The wrist body swings in the forearm's fork and carries the tool drive. Origin: the bend axis, midway between the prongs; x runs toward the tool, y along the bend axis.

- Prong faces at y ±35 mm within 49 mm of the bend axis, and at y ±48 mm beyond.
- Bend reducer: output face at y 31, 54 mm spigot, twelve M3 on a 40 mm circle. Its fixed case, round the spigot, ends at y 34. Its screws can be reached only from the other side.
- Support bearing 40 × 52 × 7 on the −y side, outer ring pressed in, outer face at y −33. The motor's leads leave through it.
- Tool drive's nose: joint face at x 62, 62 mm spigot, four M4 on an 80 mm circle at 45°, one 4 mm dowel 40 mm below the axis.
- Its motor, 40 mm square and 54 mm across its rounded corners, reaches back to x −38 and slides in from the front with its leads.
- Peak bending torque: 34 N m.
- Zeroing: with the wrist straight, a key with two 4 mm pins, 40 mm apart, enters this body and the forearm, whose hole looks up at x 12, y 60.
- Welding spatter; 300 a year.

The motor fills the middle, so the body is a shell round it: a 104 mm disc, 66 mm wide, that runs forward into a round 92 mm face for the nose. That leaves 2 mm to each prong's faces, 1.6 mm from the back of the front flange to the prongs' step 49 mm from the axis, and 1 mm to the bend reducer's case. A356 is sand-cast on one core, with a 6 mm wall round the rim, then milled from both sides and the front.

The bend screws set the inside. A 48 mm bore runs in from the bearing's side and ends at a 6 mm web behind the reducer's face. It passes all twelve screw heads, 45.5 mm over their outsides, and later the leads. The bearing seat is 51.98 mm wide, for a press fit.

A 56 mm mouth admits the motor, and a 22 mm wide channel beside it holds the leads while it slides in. The front flange is over 10 mm thick at the dowel and holds its 6 mm deep hole; the ledge below only stiffens the flange. A 4 mm reamed hole in the rim serves for zeroing. The casting is tumbled and painted.

CAD program (build123d, mm):

```python
"""Wrist body."""

import math
from collections import namedtuple
from functools import cache
from build123d import *

DRAFT = 1.3  # degrees, on all castings
LEAD = 0.6  # lead-in of seats and spigots
TIGHT = 0.02  # off the bore that a bearing is pressed into
Reducer = namedtuple("Reducer", "name ratio od flange_t pcd bolts thread body depth body_top out_d out_z out_thread bore grams")
RV_50C = Reducer("cycloidal reducer, hollow, size 50, 490 N m", 32.54, 222, 26, 204, 8, 10, 182, 12, 46, 170, 54, 10, 78, 14600)
RV_80N = Reducer("cycloidal reducer, compact, size 80, 784 N m", 129, 189, 24, 175, 16, 8, 160, 32, 36, 140, 42, 12, 37, 9300)
RV_20E = Reducer("cycloidal reducer, size 20, 167 N m", 105, 145, 20, 134, 16, 6, 122, 30, 28, 105, 35, 10, 37, 4700)
WAVE_25 = Reducer("strain wave reducer, hollow unit 25, 39 N m", 50, 115, 9, 102, 12, 4, 90, 27.5, 18, 76, 21, 4, 29, 2050)
WAVE_17 = Reducer("strain wave reducer, hollow unit 17, 16 N m", 50, 84, 7, 74, 12, 3, 64, 28.5, 17, 54, 20, 3, 19, 1000)
WAVE_17_OPEN = WAVE_17._replace(name="strain wave reducer, unit 17, output lip seal, O-ring groove on its spigot, input side open to the grease room, 16 N m")  # the motor's own shaft seal closes that room
WaveEnds = namedtuple("WaveEnds", "shaft input_d input_pcd input_z out_pcd out_bolts")
WAVE_ENDS = {WAVE_25: WaveEnds(35, 42, 35.5, -33.5, 57, 12), **dict.fromkeys((WAVE_17, WAVE_17_OPEN), WaveEnds(24, 32, 25.5, -35.5, 40, 12))}
CORD, WRIST_CORD = 2.5, 1.5
GROOVES = {CORD: (3.2, 1.9), WRIST_CORD: (2, 1.15)}  # width and depth for O-rings on a face, squeezed 24%
ZERO_D, ZERO_DEPTH, ZERO_ALONG, ZERO_ACROSS = 4, 7, 32, 24
BEND_ZERO_Y = 44
WAIST_OUT_PCD = 140
SHOULDER_OUT_PCD, SHOULDER_SPREAD = 100, 32  # three groups of three screws
ELBOW_OUT_PCD = 64
BEND_OUT = 31
WRIST_R, WRIST_Y, NOSE_R, NOSE_X, NOSE_PILOT = 52, 33, 46, 62, 62
NOSE_PCD = 80
WRIST_MOUTH = 56
CHIN_X, CHIN_Y = (44, 59), 31  # ledge under the nose's flange
LEAD_WAY_W, LEAD_WAY_Y = 22, -27  # channel in which the leads of the tool drive's motor lie while it is slid in
TORCH_KEY_H = 3
DOWELS = {"Flange pin": (6, 12, 7), "Stop dowel": (8, 20, 11), "Roll plate dowel": (5, 16, 9), "Link dowel": (4, 16, 8), "Torch key": (4, 10, 10 - TORCH_KEY_H),
          "Root dowel": (6, 16, 9), "Nose dowel": (4, 10, 6)}
X = Vector(1, 0, 0)
Y = Vector(0, 1, 0)
UP = (Align.CENTER, Align.CENTER, Align.MIN)
DOWN = (Align.CENTER, Align.CENTER, Align.MAX)
CLEAR = {3: 3.4, 4: 4.5, 5: 5.5, 6: 6.6, 8: 9, 10: 11, 12: 13.5}
PITCH = {3: 0.5, 4: 0.7, 5: 0.8, 6: 1, 8: 1.25, 10: 1.5, 12: 1.75, 16: 2}


def side(y):
    """The plane at y in which a sketch has the piece's x and z; it looks toward -y."""
    return Plane.XZ.offset(-y)


def facing(at, normal, turn=0):
    """A place whose z looks along the normal and whose x is the piece's x (its y, if the normal is x)."""
    normal = Vector(normal)
    across = Y if abs(normal.Y) < 0.5 and abs(normal.X) > 0.01 else X
    return Location(Plane(Vector(at), across, normal)) * Rot(0, 0, turn)


def ring(pcd, count, start=0):
    return [(pcd / 2 * math.cos(a), pcd / 2 * math.sin(a)) for a in (math.radians(start + 360 * k / count) for k in range(count))]


def rod(place, d, length, mode=Mode.ADD):
    """A cylinder that stands on a place."""
    with Locations(place):
        Cylinder(d / 2, length, align=UP, mode=mode)


def turned(profile, place=Location()):
    """A solid of revolution about the place's z from (radius, z) corners."""
    with BuildPart() as solid:
        with BuildSketch(Plane.XZ):
            Polygon(*profile, align=None)
        revolve(axis=Axis.Z)
    return solid.part.moved(place)


def band(bore, outside, z0, z1, place=Location()):
    return turned([(bore / 2, z0), (outside / 2, z0), (outside / 2, z1), (bore / 2, z1)], place)


def pulled(sketch, length, place, taper=DRAFT):
    """A sketch drawn out along the place's z with draft."""
    with BuildPart() as solid:
        extrude(sketch, amount=length, dir=(0, 0, 1), taper=taper)
    return solid.part.moved(place)


def across(sketch, near, far=None, parting=0):
    """A sketch in x and z drawn with draft from the parting to y = near, and the other way to y = far."""
    with BuildPart() as solid:
        add(pulled(sketch, parting - near, Location(side(parting))))
        if far is not None:
            add(pulled(sketch, far - parting, Location(side(parting))).mirror(side(parting)))
    return solid.part


def outline(points, radius=0):
    with BuildSketch() as sketch:
        area = sum(a[0] * b[1] - a[1] * b[0] for a, b in zip(points, [*points[1:], points[0]]))
        Polygon(*(points if area > 0 else points[::-1]), align=None)
        if radius:
            fillet(sketch.vertices(), radius)
    return sketch.sketch


def panel(u, v, radius=0):
    return outline([(u[0], v[0]), (u[1], v[0]), (u[1], v[1]), (u[0], v[1])], radius)


def rim_of(solid, direction):
    """The edges round the faces that look one way."""
    edges = [e for f in solid.faces() if f.normal_at().dot(direction) > 0.9 for e in f.edges()]
    return [e for e in edges if sum(e.is_same(other) for other in edges) == 1]


Holes = namedtuple("Holes", "label place points d depth kind pitch")
Seat = namedtuple("Seat", "label place d depth fit lead")
Groove = namedtuple("Groove", "label place ring cord", defaults=[CORD])  # in a face, for an O-ring of that bore


def tapped(label, place, points, d, depth, pitch=None):
    return Holes(label, place, points, d, depth, "tap", pitch or PITCH[d])


def drilled(label, place, points, d, depth):
    return Holes(label, place, points, d, depth, "drill", 0)


def reamed(label, place, points, d, depth):
    return Holes(label, place, points, d, depth, "ream", 0)


def dowel_holes(name, place, points):
    d, length, depth = DOWELS[name]
    return reamed("dowel holes", place, points, d, depth)


def zero_hole(middle, r, end):
    """One of a pair, at its end -1 or 1, in a rim of that radius. The pair's middle has the joint's axis as z, and the holes look along its x."""
    mouth = math.sqrt(r ** 2 - ((ZERO_ACROSS - ZERO_D) / 2) ** 2)
    return reamed("zero hole", middle * facing((mouth, end * ZERO_ACROSS / 2, end * ZERO_ALONG / 2), X), [(0, 0)], ZERO_D, ZERO_DEPTH)


def seat(label, place, d, depth, fit=True, lead=LEAD):
    return Seat(label, place, d, depth, fit, lead if fit else 0)


def machine(features):
    """Cuts a table of holes, seats and grooves into the piece that is being built."""
    for f in features:
        if isinstance(f, Seat):
            mouth = [(f.d / 2, -f.lead), (f.d / 2 + f.lead, 0)] if f.lead else [(f.d / 2, 0)]
            add(turned([(0, 0), (0, -f.depth), (f.d / 2, -f.depth), *mouth], f.place), mode=Mode.SUBTRACT)
        elif isinstance(f, Groove):
            width, depth = GROOVES[f.cord]
            add(band(f.ring + f.cord - width, f.ring + f.cord + width, -depth, 0, f.place), mode=Mode.SUBTRACT)
        else:
            with Locations(*[f.place * Pos(*p) for p in f.points]):
                Cylinder(f.d / 2, f.depth, align=DOWN, mode=Mode.SUBTRACT)


@cache
def wrist_body():
    with BuildSketch() as plan:
        Circle(WRIST_R)
        add(panel((0, NOSE_X - 6), (-WRIST_Y, WRIST_Y)))
    with BuildPart() as body:
        add(across(plan.sketch, -WRIST_Y, WRIST_Y))
        add(across(panel(CHIN_X, (-NOSE_R, -20), 3), -CHIN_Y, CHIN_Y))
        add(turned([(0, NOSE_X - 12), (30, NOSE_X - 12), (NOSE_R, NOSE_X - 10), (NOSE_R, NOSE_X), (0, NOSE_X)], facing((0, 0, 0), X)))
    return body.part


def out_bolts(unit):
    """Where the threads of a reducer's output lie."""
    if unit in WAVE_ENDS:
        ends = WAVE_ENDS[unit]
        return ring(ends.out_pcd, ends.out_bolts, 180 / ends.out_bolts)
    groups = [p for k in (-1, 0, 1) for p in ring(SHOULDER_OUT_PCD, 3, 180 + k * SHOULDER_SPREAD)]
    return {RV_50C: ring(WAIST_OUT_PCD, 10), RV_80N: groups, RV_20E: ring(ELBOW_OUT_PCD, 6)}[unit]


BEND_BEARING = (40, 52, 7)
BEND_ZERO = facing((0, BEND_ZERO_Y, 0), Y, -90)
WRIST_FAR, WRIST_NEAR, WRIST_FRONT = facing((0, WRIST_Y, 0), Y), facing((0, -WRIST_Y, 0), -Y), facing((NOSE_X, 0, 0), X)
WRIST_INSIDE, WRIST_GRIP = 23, 6
NOSE_BOLTS, NOSE_DOWEL = ring(NOSE_PCD, 4, 45), [(0, -NOSE_PCD / 2)]
WRIST_CUTS = [
    seat("pilot of the bend reducer", WRIST_FAR, WAVE_17.out_d, WRIST_Y - BEND_OUT, lead=0.3),
    seat("room for its shaft", WRIST_FAR, 28, WRIST_Y - WRIST_INSIDE, False),
    drilled("screw holes", WRIST_FAR * Pos(0, 0, BEND_OUT - WRIST_Y), out_bolts(WAVE_17), CLEAR[3], WRIST_GRIP),
    seat("bearing seat", WRIST_NEAR, BEND_BEARING[1] - TIGHT, BEND_BEARING[2]),
    seat("way to the screws", WRIST_NEAR, 48, WRIST_Y + BEND_OUT - WRIST_GRIP, False),
    seat("pilot of the nose", WRIST_FRONT, NOSE_PILOT, 8),
    tapped("nose threads", WRIST_FRONT, NOSE_BOLTS, 4, 11),
    dowel_holes("Nose dowel", WRIST_FRONT, NOSE_DOWEL),
    zero_hole(BEND_ZERO, WRIST_R, -1),
]


@cache
def wrist_room():
    with BuildPart() as room:
        with BuildSketch(side(WRIST_INSIDE)):
            Circle(WRIST_R - 6)
            add(panel((0, NOSE_X - 9), (-23, 23)))
        extrude(amount=2 * WRIST_INSIDE)
        fillet([*rim_of(room, Y), *rim_of(room, -Y)], 3)
        rod(facing((NOSE_X - 14, 0, 0), X), WRIST_MOUTH, 40)
        with BuildSketch(Plane.YZ):
            add(panel((LEAD_WAY_Y, 0), (-LEAD_WAY_W / 2, LEAD_WAY_W / 2), 4))
        extrude(amount=NOSE_X - 4)
    return room.part


with BuildPart() as wrist:
    add(wrist_body())
    add(wrist_room(), mode=Mode.SUBTRACT)
    machine(WRIST_CUTS)

result = wrist.part
```
